- Joins a right prosthetic leg to the bottom of its plastic socket, and lets a prosthetist set the leg's rotation. Datum: the part's lower face, on the leg's axis.
- From below: a steel adapter with a male M36 × 1.5 thread that reaches 11.3 mm up. It is turned to the right angle, then must be locked.
- From above: four M6 screws on a 27 mm circle, through 7 mm long steel sleeves, from a load plate whose underside is 30 mm above datum.
- Surrounding socket, outside at its lower edge: 23 mm from the axis to the back and sides, 30 mm to the front. A key reaches in from the wearer's inner side only.
- Load: 1,230 N with up to 154 N m of bending; 50 N m of twist without slipping.
- Number needed: 1,000 a year.

Rotation has to be stepless, so the thread itself is clamped. The ring is slit in front, 1.5 mm wide, and an M5 screw across the slit pulls it shut round the adapter. The slit also runs through the roof to its centre hole, so both jaws can move; the four roof screws must be slack while it is pinched, and are tightened afterwards. The grip against 50 N m is to be tested.

The sleeves leave 30 − 7 = 23 mm for the height: 12 mm of thread, a 3 mm relief and an 8 mm roof, all of it threaded M6. Outside, it is a 41 mm round with a lug reaching 27 mm forward for the pinch screw, whose head sits on the inner side. The lug also keeps the anchor from turning in the socket. I turn 7075 bar for bore and thread, then mill the outline and saw the slit.

The part in CadQuery (millimetres):

```python
"""Socket anchor; x forward, y to the wearer's left. Slit, so that the steel adapter is turned to the wearer's line of walking and then clamped in its thread.
It is pinched with the four screws of its roof slack, so that both jaws are free; they are tightened to 10 N m and sealed afterwards."""

import math
import cadquery as cq

LEAD_IN = 0.5
CLAMP_D = 41
SLIT_W = 1.5
SOCKET_THREAD = 36
ANCHOR_D = CLAMP_D
ANCHOR_H = 23
ANCHOR_DEEP = 15
ANCHOR_PCD = 27
ANCHOR_HOLE = 14
ANCHOR_RIM = 4
ANCHOR_LUG, ANCHOR_PINCH = 27, (22, 8, 10)  # the slit lug in front, and the seat of its screw


def turned(*points):
    """The outline (r, z) revolved about z."""
    return cq.Workplane("XZ").polyline(points).close().revolve(360, (0, 0), (0, 1))


def anchor_blank():
    r, thread, stock = ANCHOR_D / 2, SOCKET_THREAD / 2, ANCHOR_LUG + 2
    return turned((thread + LEAD_IN, 0), (r - LEAD_IN - 0.1, 0), (r - 0.1, LEAD_IN), (r - 0.1, ANCHOR_RIM), (stock, ANCHOR_RIM), (stock, ANCHOR_H), (ANCHOR_HOLE / 2, ANCHOR_H),
                  (ANCHOR_HOLE / 2, ANCHOR_DEEP), (thread + 0.3, ANCHOR_DEEP), (thread + 0.3, ANCHOR_DEEP - 3), (thread, ANCHOR_DEEP - 3), (thread, LEAD_IN))


def anchor_outline():
    r, turn = CLAMP_D / 2, math.radians(68)
    flank = r * math.cos(turn), r * math.sin(turn)
    half = flank[1] - (ANCHOR_LUG - flank[0]) / math.tan(turn)
    return (
        cq.Workplane("XY")
        .moveTo(*flank)
        .threePointArc((-r, 0), (flank[0], -flank[1]))
        .lineTo(ANCHOR_LUG, -half)
        .lineTo(ANCHOR_LUG, half)
        .close()
        .extrude(ANCHOR_H + 1, both=True)
        .edges("|Z and >X")
        .fillet(5)
    )


x, seat, z = ANCHOR_PINCH
holes = (
    cq.Workplane("XY")
    .polarArray(ANCHOR_PCD / 2, 45, 360, 4)
    .circle(3)
    .extrude(ANCHOR_H + 1)
)
slit = cq.Workplane("XY").box(ANCHOR_LUG + 1, SLIT_W, ANCHOR_H, centered=(False, True, False))
screw_seat = (
    cq.Workplane("XZ", origin=(0, seat, 0))
    .center(ANCHOR_LUG, z)
    .slot2D(2 * (ANCHOR_LUG - x) + 9, 9)
    .extrude(-15)
)
pinch = cq.Workplane("XZ", origin=(x, 0, z))

result = (
    anchor_blank()
    .intersect(anchor_outline())
    .cut(holes)
    .cut(slit)
    .cut(screw_seat)
    .cut(pinch.circle(5.5 / 2).extrude(-15))
    .cut(pinch.circle(5 / 2).extrude(20))
)
```
